A robot's elbow module is bolted to the upper arm at its front. Its rear end needs a second support, or a sideways push on the tool would tilt it. Datum: the elbow's axis and the module's rear mounting face; distances run up the arm.

- Module: 55 mm cap through the mounting face; six M3 screws on a 62 mm circle, the first 30° from the arm's line.
- Upper arm: a post 10 mm wide ends flush with that face, from 40 to 70 mm above the axis, with M5 threads at 47 and 63 mm.
- The arm's cover is screwed on from behind with two M3 at 60 mm, 12 mm to either side of the middle.
- Load: 500 N in any direction along the face, as if the front gave no help.
- Volume: 60 a year.

Module and post end in the same plane, so one flat plate joins them. I use 6 mm of 7075-T6, milled in two set-ups.

A ring of 38 mm radius goes round the 55 mm cap. Outside the M3 holes 5.3 mm of metal remains. From the ring a neck 36 mm wide runs up to 70 mm, level with the top of the post. It is far wider than the post because the cover's two M3 threads must find room beside the M5 screws. They go right through the plate.

A sideways push of 500 N bends the neck most at the first dowel hole: 500 N × 44 mm = 22 N m. On 36 × 6 mm less the 4 mm hole, that is 17 MPa, so strength is ample. The neck itself gives less than 0.02 mm. Hollow corners of 7 mm radius blend ring and neck.

M5 screws alone can't hold the plate on the post. At 47 and 63 mm they sit only 16 mm apart, so the same push puts 500 N × 63 / 16 = 2.0 kN across the lower one. Even a class 12.9 screw, tightened to 12 kN, grips with only about 1.8 kN at a friction of 0.15. The plate can then slip in its 5.5 mm holes, and the ring can move up to 1.7 mm. So two dowels, 4 mm thick and 12 mm long, take the push at 44 and 66 mm, and the screws only clamp. Each dowel carries at most 500 N × 66 / 22 = 1.5 kN, or 63 MPa on the plate's 6 mm.

To make room, the M5 holes sit at 50.5 and 59.5 mm. I ask the upper arm's designer to move the post's threads there too, and to keep its ends at 40 and 70 mm. The dowel holes are reamed on assembly, with the module in place, through the plate and 6 mm into the post. The M5 screw beside each stays out meanwhile, as its head would clear the reamer by only 0.25 mm.

The model, in FreeCAD:

```python
"""Elbow stay. The elbow's rear ring.

The elbow's axis is the y axis, and z runs up the arm. The module's rear mounting face lies at y = 16.5, and the plate behind it, toward +y.
"""

import math
import FreeCAD as App
import Part
from FreeCAD import Vector

Y = Vector(0, 1, 0)
CLEAR = {2: 2.4, 2.5: 2.9, 3: 3.4, 4: 4.5, 5: 5.5, 6: 6.6}
LEAD = 0.5  # lead-in chamfers

# The medium joint module. Its output face lies at z = 0 and looks up; its body lies below.
d = 70  # outside
plate = 6  # thickness of the ring that it is bolted into
gear = 22  # lengths of gear and motor housing, and the cap's flange
motor = 23
flange = 2.5
cap_d = 55
pcd = 62  # mounting: bolt circle, thread, tie screws behind
screw = 3
ties = 6

face = -plate - 1  # mounting face
gear_end = face - gear
wall = gear_end - motor  # the housing's rear face
seat = wall - flange  # rear mounting face
ring = d / 2 + 1  # radius of a mounting ring

ELBOW = Vector(0, -38, 0)
BONE_HALF = 18
STAY_SCREWS = [(0, 50.5), (0, 59.5)]
DOWEL, STAY_DOWELS = 4, [(0, 44), (0, 66)]  # reamed through the plate into the post on assembly, with the module in place
SLEEVE_SCREWS = [(-12, 60), (12, 60)]


def polar(r, angle):
    return r * math.cos(math.radians(angle)), r * math.sin(math.radians(angle))


def bolt_circle(d, count):
    return [polar(d / 2, (k + 0.5) * 360 / count) for k in range(count)]


def leg(y, r, length, half, flat):
    """A round head of radius r with a leg along z that tapers to the half width and ends in a parallel neck that long."""
    blend = 7
    bx, bz = half + blend, length - flat
    # direction of the taper's normal, from the z axis
    normal = math.degrees(math.atan2(bx, bz) + math.acos((r + blend) / math.hypot(bx, bz)))

    def on_head(side):
        z, x = polar(r, normal)
        return Vector(side * x, y, z)

    def on_blend(side, angle):
        z, x = polar(blend, angle)
        return Vector(side * (bx - x), y, bz - z)

    def arc(side, start, end):
        return Part.Arc(on_blend(side, start), on_blend(side, (start + end) / 2), on_blend(side, end))

    right, left = Vector(half, y, length), Vector(-half, y, length)
    edges = [
        Part.Arc(on_head(-1), Vector(0, y, -r), on_head(1)),
        Part.LineSegment(on_head(1), on_blend(1, normal)),
        arc(1, normal, 90),
        Part.LineSegment(on_blend(1, 90), right),
        Part.LineSegment(right, left),
        Part.LineSegment(left, on_blend(-1, 90)),
        arc(-1, 90, normal),
        Part.LineSegment(on_blend(-1, normal), on_head(-1)),
    ]
    return Part.Face(Part.Wire([e.toShape() for e in edges]))


def drill(y, points, d, depth):
    """Round holes at points (x, z), from y toward +y."""
    return [Part.makeCylinder(d / 2, depth, Vector(x, y, z), Y) for x, z in points]


def rear_mount(y):
    """Bore and tie screw holes in the ring that sits on a module's cap."""
    lead_in = Part.makeCone(cap_d / 2 + LEAD, cap_d / 2, LEAD, Vector(0, y, 0), Y)
    bore = Part.makeCylinder(cap_d / 2, plate - LEAD, Vector(0, y + LEAD, 0), Y)
    points = [(-v, u) for u, v in bolt_circle(pcd, ties)]
    return [lead_in.fuse(bore)] + drill(y, points, CLEAR[screw], plate)


y = ELBOW.y - seat
part = leg(y, ring + 2, STAY_DOWELS[1][1] + DOWEL, BONE_HALF, 22).extrude(Y * plate)
holes = rear_mount(y)
holes += drill(y, STAY_SCREWS, CLEAR[5], plate)
holes += drill(y, SLEEVE_SCREWS, 3, plate)
holes += drill(y, STAY_DOWELS, DOWEL, plate)
for hole in holes:
    part = part.cut(hole)

result = part
Part.show(result)
```
